Inside a delivery robot's cargo bin, a large pizza box should ride flat above the rest of the order. It needs a support in each corner of the bin.

- The bin's mouth is 292 × 326 mm. Its walls lean inward by 3° going down, and the floor is 215 mm below the mouth.
- Datum: the corner where the planes of two walls meet at the mouth. The real corner is rounded to a radius of 14 mm.
- Two 2.9 mm thread-forming screws come through the 2.1 mm walls from outside, one in each wall, 42 mm from the corner and 69 mm below the mouth.
- The box's underside is to lie 62 mm below the mouth.
- A 280 mm square box must stay on, even slid to one end. A 230 mm one must pass down between the supports.
- A bag's strap, 25 mm wide, is to be tied here.
- Load: 108 N over the four.
- Washed often. 1,000 a year.

The two boxes set the shape. Legs of 52 mm along both walls, with a blunt rounded front between them, let a centred box of up to 234 mm pass. A 280 mm box pushed to one end still overlaps the far supports by about 9 mm.

Because both legs are equal, the same piece turned by 90° fits the next corner, so there is one design for all four.

It is a 3 mm shelf whose back follows the leaning walls and the round corner, leaving little gap for crumbs. Under it, a block at each wall reaches 9 mm in and takes the screw in a 2.3 mm pilot hole. A slot of 30 × 3.5 mm, set across the corner, holds the strap.

PA12 is printed in powder: the blocks' side holes would need slides in a mould. The share of load is 27 N each under a centred box, and up to 32 N on each of the near two when a 280 mm box is pushed to one end, to be proved with a loaded box in both places.

The part in build123d (millimetres):

```python
"""Pizza support. The ledge in the left rear corner, with a slot for the cargo bag's strap; turned, it serves the other three.
A box up to 234 passes them and lies on the floor; one of 280 rides on them, over the rest of the order. One between 234 and 271 can drop off when it slides to an end.
The origin is on the ground under the bin's middle, with z up; the brief's datum corner is at (146, 163, 524)."""

import math
from functools import cache
from build123d import *

CABIN_Z = (200, 524)
OPENING = (292, 326, 10)
BIN_DEPTH = 215
BIN_T = 2.1
BIN_DRAFT = 3
PIZZA_Z, PIZZA_LEG = 462, 52
PILOT = {2.2: 1.7, 2.9: 2.3, 3.5: 2.8}  # for thread-forming screws
BASE = (Align.CENTER, Align.CENTER, Align.MIN)


def in_bin(turn, z, along, lift=0):
    """A place on the bin's inner wall, with z pointing out through it."""
    hx, hy = round(math.sin(math.radians(turn))), round(-math.cos(math.radians(turn)))
    slope = math.tan(math.radians(BIN_DRAFT))
    drop, normal = (CABIN_Z[1] - z) * slope, Vector(hx, hy, -slope).normalized()
    spot = Vector(hx * (OPENING[0] / 2 - drop) if hx else along, hy * (OPENING[1] / 2 - drop) if hy else along, z)
    return Location(Plane(spot + normal * lift, x_dir=(-hy, hx, 0), z_dir=normal))


PIZZA_SCREWS = [in_bin(turn, PIZZA_Z - 7, along, BIN_T) for a, b in ((1, 1), (-1, 1), (-1, -1), (1, -1))
                for turn, along in ((180 - 90 * a, b * (OPENING[1] / 2 - 42)), (90 + 90 * b, a * (OPENING[0] / 2 - 42)))]


def rounded_polygon(*points):
    """A face through the points (x, y); a third number rounds that corner."""
    with BuildSketch() as shape:
        flat = [p[:2] for p in points]
        area = sum(a[0] * b[1] - a[1] * b[0] for a, b in zip(flat, flat[1:] + flat[:1]))
        Polygon(*(flat if area > 0 else flat[::-1]), align=None)
        for x, y, radius in (p for p in points if len(p) == 3):
            fillet(shape.vertices().sort_by_distance((x, y, 0))[0], radius)
    return shape.sketch


def peg(places, d, z0, z1, mode=Mode.ADD, draft=0):
    """A cylinder of diameter d from z0 to z1 at each place; with draft it narrows from z0 on."""
    end = d / 2 - abs(z1 - z0) * math.tan(math.radians(draft))
    with Locations(*places):
        with Locations(Pos(0, 0, z0) * Rot(0 if z1 > z0 else 180, 0, 0)):
            if draft:
                Cone(d / 2, end, abs(z1 - z0), align=BASE, mode=mode)
            else:
                Cylinder(d / 2, abs(z1 - z0), align=BASE, mode=mode)


def bore(places, d, z0, z1, draft=0):
    peg(places, d, z0, z1, Mode.SUBTRACT, draft)


def pad(places, w, h, r, z0, z1, mode=Mode.ADD, draft=0):
    """A block w x h with corners of radius r from z0 to z1 at each place; with draft it narrows from z0 on."""
    if draft < 0:
        grow = abs(z1 - z0) * math.tan(math.radians(-draft))
        w, h, r, z0, z1, draft = w + 2 * grow, h + 2 * grow, r and r + grow, z1, z0, -draft
    with BuildPart(mode=Mode.PRIVATE) as block:
        with BuildSketch(Plane((0, 0, z0), x_dir=(1, 0, 0), z_dir=(0, 0, z1 - z0))):
            RectangleRounded(w, h, r) if r else Rectangle(w, h)
        extrude(amount=abs(z1 - z0), taper=draft)
    with Locations(*places):
        add(block.part, mode=mode)


def pocket(places, w, h, r, z0, z1, draft=0):
    pad(places, w, h, r, z0, z1, Mode.SUBTRACT, draft)


def upright_edges(body):
    return body.edges().filter_by(lambda edge: abs((edge % 0.5).Z) > 0.9)


O = [Pos()]


@cache
def bin_body(outset=0):
    """The cargo room, or with an outset the bin's outside."""
    w, length, r = OPENING
    with BuildPart() as body:
        above = 0 if outset else BIN_T + 1
        grow = 2 * (outset / math.cos(math.radians(BIN_DRAFT)) + above * math.tan(math.radians(BIN_DRAFT)))
        pad(O, w + grow, length + grow, 0, CABIN_Z[1] + above, CABIN_Z[1] - BIN_DEPTH - outset, draft=BIN_DRAFT)
        fillet(upright_edges(body), r + 4 + outset)
        fillet(body.edges().group_by(Axis.Z)[0], r + 2 + outset)
    return body.part


x, y = OPENING[0] / 2, OPENING[1] / 2
with BuildPart() as ledge:
    with BuildSketch(Plane.XY.offset(PIZZA_Z)):
        add(rounded_polygon((x, y), (x - PIZZA_LEG, y), (x - PIZZA_LEG, y - 17, 5), (x - 40, y - 40, 30), (x - 17, y - PIZZA_LEG, 5), (x, y - PIZZA_LEG)))
    extrude(amount=-3)
    pad(PIZZA_SCREWS[:2], 9, 10, 2, 0, -BIN_T - 9)
    add(bin_body(), mode=Mode.INTERSECT)
    bore(PIZZA_SCREWS[:2], PILOT[2.9], 0, -BIN_T - 8)
    pocket([Pos(x - 28, y - 28) * Rot(0, 0, -45)], 30, 3.5, 1.5, PIZZA_Z - 3, PIZZA_Z)
    bore([Pos(x - 45, y - 15), Pos(x - 15, y - 45)], 4.5, PIZZA_Z - 3, PIZZA_Z)

result = ledge.part
```
